To reach the controller from above, a fitter lifts off a lid on the cabinet's top. This part is that lid. Datum: its centre.

- The opening below is 364 × 234 mm.
- An 18 mm wide, 2 mm thick foam strip surrounds the opening and must be squeezed to 1.35 mm.
- Eight M4 nuts in the top: (±75, ±126) and (±191, ±75).
- Two flush pulls at x = −150 and 100. Each has a 39 × 85 mm body and four M3 screws at ±25, ±49 from its centre, which need nuts in the lid.
- An M5 earth stud at (40, −85), on the underside.
- Splashes and dust from above; bare hands.
- 1,000 a year.

The lid has to press a foam strip evenly and take press-in nuts and a stud, so it is flat 2 mm DC01. The outline and all holes are laser-cut in one setting and nothing is bent.

At 400 × 270 mm with 20 mm corners it covers the opening and the full 18 mm of foam. No two neighbouring screws are more than 150 mm apart, which keeps the sheet from bowing between them. The screw holes are 5 mm for M4, half a millimetre over the usual clearance, so that all eight find their nuts.

The pulls drop into 40 × 86 mm cut-outs. Round each are four 4.2 mm holes for clinch nuts, since 2 mm of sheet is too thin for reliable M3 threads. Laid dry on the sheet, with a 0.5 mm gap round each body, the pulls' rims would let splashes seep through both cut-outs onto the controller. So each rim is bedded on a 2 mm bead of neutral-cure silicone, laid outside its four screws, and a dab under each screw's head closes the way through its hole. To change a pull, the bead is cut with a thin blade. The outline and both cut-outs have 0.3 mm chamfers above and below, because the lid is carried by hand; they are made with a deburring tool after the laser. It weighs about 1.6 kg.

The part in CadQuery (millimetres):

```python
"""Hatch."""

import cadquery as cq

WALL_T = 2
SHEET_EDGE = 0.3
HATCH = (400, 270)
HATCH_R = 20
HATCH_LAP = 18
HATCH_PITCH = 150
PULL_X = (-150, 100)
PULL_HOLE = (40, 86)  # the pull's rim is bedded on silicone round it
PULL_HOLE_R = 2
PULL_SCREWS = (50, 98)
STUD_HOLE = 5
HATCH_STUD = (40, -85)
HATCH_SCREWS = [(x * w / 2, y * h / 2) for w, h in ((HATCH_PITCH, HATCH[1] - HATCH_LAP), (HATCH[0] - HATCH_LAP, HATCH_PITCH)) for x in (-1, 1) for y in (-1, 1)]
CLEAR = {2.5: 2.9, 3: 3.4, 4: 4.5, 5: 5.5, 6: 6.6, 8: 9, 10: 11}
CLINCH_HOLE = {3: 4.2, 4: 5.4}

PULL_HOLES = [(x * PULL_SCREWS[0] / 2, y * PULL_SCREWS[1] / 2) for x in (-1, 1) for y in (-1, 1)]
PULL_SEATS = [(x + px, py) for x in PULL_X for px, py in PULL_HOLES]

pull_openings = (
    cq.Workplane("XY")
    .pushPoints([(x, 0) for x in PULL_X])
    .rect(*PULL_HOLE)
    .extrude(WALL_T)
    .edges("|Z")
    .fillet(PULL_HOLE_R)
)

# The sheet and its pull openings, with their edges broken on both sides
piece = (
    cq.Workplane("XY")
    .rect(*HATCH)
    .extrude(WALL_T)
    .edges("|Z")
    .fillet(HATCH_R)
    .cut(pull_openings)
    .faces("|Z")
    .edges()
    .chamfer(SHEET_EDGE)
)

# Screw, stud and clinch nut holes
result = (
    piece.faces(">Z")
    .workplane(origin=(0, 0, WALL_T))
    .tag("top")
    .pushPoints(HATCH_SCREWS)
    .hole(CLEAR[4] + 0.5)
    .workplaneFromTagged("top")
    .pushPoints([HATCH_STUD])
    .hole(STUD_HOLE)
    .workplaneFromTagged("top")
    .pushPoints(PULL_SEATS)
    .hole(CLINCH_HOLE[3])
)
```
